Each panel has six push-buttons, so we need 24,000 a year of this one. It passes a finger's push to a switch on a circuit board, and must protect that switch from a 100 N jab.

Heights are from the board's front face. The switch is 6 × 6 mm, with legs 9 mm across. Its 3.5 mm plunger tops out at 4.3 mm, trips after 0.25 mm at 2.5 N, and must not be pushed down 1 mm. It springs back by itself.

A fixed sleeve on the same axis guides the button. Its bore is 10.6 mm at the rear end, 5.75 mm up, and narrows slightly to the front, 10 mm up. The sleeve is 13 mm across outside. The panel's steel face is 12.4 mm up; the button should not sink below it when pressed. It goes in from behind and must not fall out forwards.

The jab must reach the board without passing through the switch, so the button has its own stop. It is moulded in ABS, with the gate on the hidden skirt.

A 10.2 mm cap slides in the sleeve. Behind it a 14 mm flange meets the sleeve's end and keeps the button in. The flange's skirt surrounds the switch and stands 0.9 mm off the board at rest. Crossed ribs, 1 mm wide, start 0.25 mm above the plunger. Fully pressed, the button has moved the plunger 0.65 mm: past the trip, short of the 1 mm limit.

At 100 N the weakest place is the 1.2 mm web between cap and skirt. Over a 1.9 mm lever and 34 mm of circumference it sees about 23 MPa, and ABS yields near 40 MPa.

The cap stands 0.95 mm proud of the steel, so it stays just proud when pressed. It is hollow under a 1.6 mm top.

The part in FreeCAD (millimetres):

```python
"""Button. Heights run forwards from the skirt's end, which is 0.9 mm off the board at rest and on it when fully pressed."""

import math

import FreeCAD as App
import Part
from FreeCAD import Vector

BUTTON_D = 10.2
BUTTON_H = 8.8
BUTTON_WALL = 1.2
BUTTON_FLANGE = 14
BUTTON_TOP, BUTTON_RIB, KEY_PLAY = 1.6, 1, 0.25  # crossed ribs meet the switch after this play
SWITCH_H = 4.3
STROKE = 0.25
OVERTRAVEL = 0.4
KEY_TRAVEL = KEY_PLAY + STROKE + OVERTRAVEL
SKIRT_H = SWITCH_H + KEY_PLAY - KEY_TRAVEL  # the button's skirt then lands on the board
DRAFT = 1


def ring_edge(body, z):
    """The circle at height z that lies within the flange's inner radius."""
    r = BUTTON_FLANGE / 2 - BUTTON_WALL + 0.1
    return [
        e
        for e in body.Edges
        if isinstance(e.Curve, Part.Circle) and abs(e.Curve.Center.z - z) < 0.1 and e.Curve.Radius < r
    ]


pocket_r = BUTTON_D / 2 - BUTTON_WALL
pocket_h = BUTTON_H - BUTTON_TOP
inset = pocket_h * math.tan(math.radians(DRAFT / 2))
rib = Part.Face(
    Part.makePolygon(
        [
            Vector(-BUTTON_RIB / 2, -BUTTON_D / 2, SKIRT_H),
            Vector(BUTTON_RIB / 2, -BUTTON_D / 2, SKIRT_H),
            Vector(BUTTON_RIB / 2 + inset, -BUTTON_D / 2, SKIRT_H + pocket_h),
            Vector(-BUTTON_RIB / 2 - inset, -BUTTON_D / 2, SKIRT_H + pocket_h),
            Vector(-BUTTON_RIB / 2, -BUTTON_D / 2, SKIRT_H),
        ]
    )
).extrude(Vector(0, BUTTON_D, 0))
pockets = Part.makeCone(pocket_r, pocket_r - inset, pocket_h, Vector(0, 0, SKIRT_H))
pockets = pockets.cut(rib).cut(rib.rotated(Vector(0, 0, 0), Vector(0, 0, 1), 90))
pockets = pockets.makeFillet(
    BUTTON_WALL / 3, [e for e in pockets.Edges if e.CenterOfMass.z > SKIRT_H + 0.1]
)

slope = math.tan(math.radians(DRAFT))
flange_h = SKIRT_H + BUTTON_WALL
profile = [
    (0, SKIRT_H),
    (BUTTON_FLANGE / 2 - BUTTON_WALL - SKIRT_H * slope, SKIRT_H),
    (BUTTON_FLANGE / 2 - BUTTON_WALL, 0),
    (BUTTON_FLANGE / 2, 0),
    (BUTTON_FLANGE / 2 - flange_h * slope, flange_h),
    (BUTTON_D / 2 - BUTTON_WALL * slope, flange_h),
    (BUTTON_D / 2 - BUTTON_H * slope, SKIRT_H + BUTTON_H),
    (0, SKIRT_H + BUTTON_H),
    (0, SKIRT_H),
]
p = Part.Face(Part.makePolygon([Vector(x, 0, z) for x, z in profile]))
p = p.revolve(Vector(0, 0, 0), Vector(0, 0, 1), 360)
p = p.makeFillet(BUTTON_WALL / 2, ring_edge(p, SKIRT_H + BUTTON_H))
p = p.makeFillet(BUTTON_WALL / 4, ring_edge(p, flange_h))
p = p.makeFillet(BUTTON_WALL / 3, ring_edge(p, SKIRT_H))

result = p.cut(pockets)
Part.show(result)
```
